Ribs for the outer wing panels of a small cargo aeroplane, seven to a panel, 420 a year. Each passes lift from the skin to two tubular spars; at 3 g the most loaded one carries about 30 N. A servo cable must pass through.

Distances run back from the leading edge, heights from the wing's underside. The rib stands in a hollow from 20 to 256 mm back. The hollow's roof is 24 mm high at the front, 40 mm at 105 mm back and 21.8 mm at the rear, on arcs of 234 and 636 mm radius with 9 mm end corners. A 3 mm lower skin closes it; at each rib it has two slots, 12.4 x 3.4 mm, centred 105 and 228 mm back. At the inner end of each panel, and at the outer end of the left one, they are notches 3.2 mm deep, open to the panel's end. The main spar is 26.8 mm across, at 105 mm back and 21.5 mm high. The rear spar is 9.8 mm, at 200 mm back and 16 mm high.

With 30 N on it, a rib is sized by handling and by the wood left round the spar, not by lift. Plywood of 3 mm, cut by laser, suits 420 a year: the outline, holes and windows come out in one cut, and every rib is alike.

The outline follows the hollow's roof and ends with 0.1 mm for glue, and its foot rests on the lower skin. The spar holes are 27.2 and 10.2 mm, 0.4 mm over the tubes, so seven ribs can be threaded along them before gluing. Above the main spar 4.8 mm of wood remains.

Two tabs, 12 mm wide and 3 mm deep, drop into the lower skin's slots. They set each rib's place along the span without a jig, and end flush with the underside. Only in the open notches is a tab stopped on one side alone: there the rib is held flush with the panel's end while the glue sets.

Three windows with 5 mm corners take out the idle wood between the spars and the ends. At least 7.9 mm is left between a window and a spar hole. The largest, 58 x 22 mm, also lets the servo cable and its plug through.

CAD program (build123d, mm):

```python
"""Outer rib."""

from functools import cache
from math import sqrt
from build123d import *

CUT = Mode.SUBTRACT
PLY = 3
GLUE = 0.1  # gap for the glue
PLAY = 0.4
WING_T = 44
CROWN_Y = 105
LE_R = 12
REAR_R = 640
FRONT_R = ((CROWN_Y - LE_R) ** 2 + (WING_T - LE_R) ** 2 - LE_R**2) / (2 * (WING_T - 2 * LE_R))
ROOF, SKIN = 4, 3  # hollow, because the shop's foam is five times as dense as wing foam
BAY_Y = (20, 256)
BAY_R = 9
SPAR_Y, SPAR_Z, REAR_SPAR_Y, REAR_SPAR_Z = 105, 21.5, 200, 16
OUTER_SPAR, OUTER_REAR_SPAR = (26.8, 25), (9.8, 8)  # they slide into the centre tubes
RIB_WINDOWS = ((34, 82, 9, 25), (128, 186, 8, 30), (213, 245, 8, 20))
RIB_TAB, RIB_TAB_Y = 12, (SPAR_Y, 228)  # slots in the lower skins set each rib's station


def rect(x0, x1, y0, y1, r=0, mode=Mode.ADD):
    with Locations(((x0 + x1) / 2, (y0 + y1) / 2)):
        if r:
            RectangleRounded(abs(x1 - x0), abs(y1 - y0), r, mode=mode)
        else:
            Rectangle(abs(x1 - x0), abs(y1 - y0), mode=mode)


def discs(d, at, mode=CUT):
    with Locations(*at):
        Circle(d / 2, mode=mode)


def plate(sketch, thick):
    with BuildPart() as part:
        extrude(sketch, thick, dir=(0, 0, 1))
    return part.part


def skin_height(y, inset=0):
    radius = FRONT_R if y < CROWN_Y else REAR_R
    return WING_T - radius + sqrt((radius - inset) ** 2 - (y - CROWN_Y) ** 2)


@cache
def bay(floor, gap=0):
    """Section of the hollow under the wing's roof."""
    front, rear, inset = BAY_Y[0] + gap, BAY_Y[1] - gap, ROOF + gap
    top = [(y, skin_height(y, inset)) for y in (front, CROWN_Y, rear)]
    with BuildSketch() as sketch:
        with BuildLine():
            Polyline(top[0], (front, floor), (rear, floor), top[2])
            RadiusArc(top[2], top[1], inset - REAR_R)
            RadiusArc(top[1], top[0], inset - FRONT_R)
        make_face()
        fillet([v for v in sketch.vertices() if v.Y > floor + 1 and abs(v.X - CROWN_Y) > 1], BAY_R)
    return sketch.sketch


spar = OUTER_SPAR
rear_spar = OUTER_REAR_SPAR
openings = RIB_WINDOWS

with BuildSketch() as sketch:
    add(bay(SKIN, GLUE))
    for y in RIB_TAB_Y:
        rect(y - RIB_TAB / 2, y + RIB_TAB / 2, 0, SKIN)
    discs(spar[0] + PLAY, [(SPAR_Y, SPAR_Z)])
    discs(rear_spar[0] + PLAY, [(REAR_SPAR_Y, REAR_SPAR_Z)])
    for window in openings:
        rect(*window, 5, CUT)

result = plate(sketch.sketch, PLY)
```
